A water cannon turns by a worm in an aluminium housing. An adapter is wanted between the housing's end face and a bought gearmotor.

Origin on the worm's axis:
- Housing: M5 threads at (±16, ±18), 11 mm deep. The axis is the centre of a 32 mm bearing seat, open at this end. The bearing lies 0.2 mm below the face and must be kept in against the worm's thrust, 2.2 kN at peak; its inner ring, 20.4 mm outside, turns.
- Gearmotor: face 70 × 70, centred at (0, 15), with through holes for M5 x 45 screws at ±29 from that centre. These reach 6 mm past its face. A 21.9 mm spigot, 3 mm long, surrounds the shaft on the origin.
- Torque: 3 N m, 5.1 at peak. Motor weight: 1.1 kg.
- Outdoors, in spray.
- Make 80 a year.

The motor's face covers the housing's screw pattern, so the plate is screwed on first and its screw heads have to vanish. Four countersinks do that, and they need thickness. So do the motor's screws, which enter by 6 mm. An 8 mm plate serves both and leaves 2 mm behind the screw tips.

The outline follows the motor: 70 mm wide, and 76 high because it runs down to -26 to keep metal round the lower countersinks.

A single 22 mm hole does two jobs. Reamed, it centres the motor's 21.9 mm spigot on the worm. It is also smaller than the 32 mm bearing, so its rim keeps the outer ring in while the inner ring turns free.

The plate is 6061, laser-cut, then reamed, tapped, countersunk and anodised. Aluminium matches the housing and is ample for 5 N m. The worm's thrust asks more: 2.2 kN puts 0.55 kN on each housing screw and, over the 9 mm from bearing ring to screw, bends a 20 mm width of the plate to 23 MPa. 6061-T6 yields at 240.

The model, in CadQuery:

```python
"""Motor plate."""

import cadquery as cq

SIDES = (1, -1)  # both signs, for x and for y
CLEAR = {4: 4.5, 5: 5.5, 6: 6.6, 8: 9, 10: 11, 12: 13, 16: 18}
MOTOR_PLATE_T = 8
GEARHEAD = 70
GEARHEAD_OFFSET = 15
GEARHEAD_BOLT = 29
PLATE_SCREWS = [(u, v) for u in (-16, 16) for v in (-18, 18)]
GEARHEAD_SCREWS = [(u * GEARHEAD_BOLT, GEARHEAD_OFFSET + v * GEARHEAD_BOLT) for u in SIDES for v in SIDES]


def make_motor_plate():
    half = GEARHEAD / 2
    return (
        cq.Workplane("XY")
        .moveTo(-half, -26)
        .rect(GEARHEAD, GEARHEAD_OFFSET + half + 26, centered=False)
        .extrude(MOTOR_PLATE_T)
        .edges("|Z")
        .fillet(4)
        .faces(">Z")
        .workplane(origin=(0, 0, MOTOR_PLATE_T))
        .hole(22)
        .pushPoints(GEARHEAD_SCREWS)
        .hole(5)
        .pushPoints(PLATE_SCREWS)
        .cskHole(CLEAR[5], 11.4, 90)
    )


result = make_motor_plate()
```
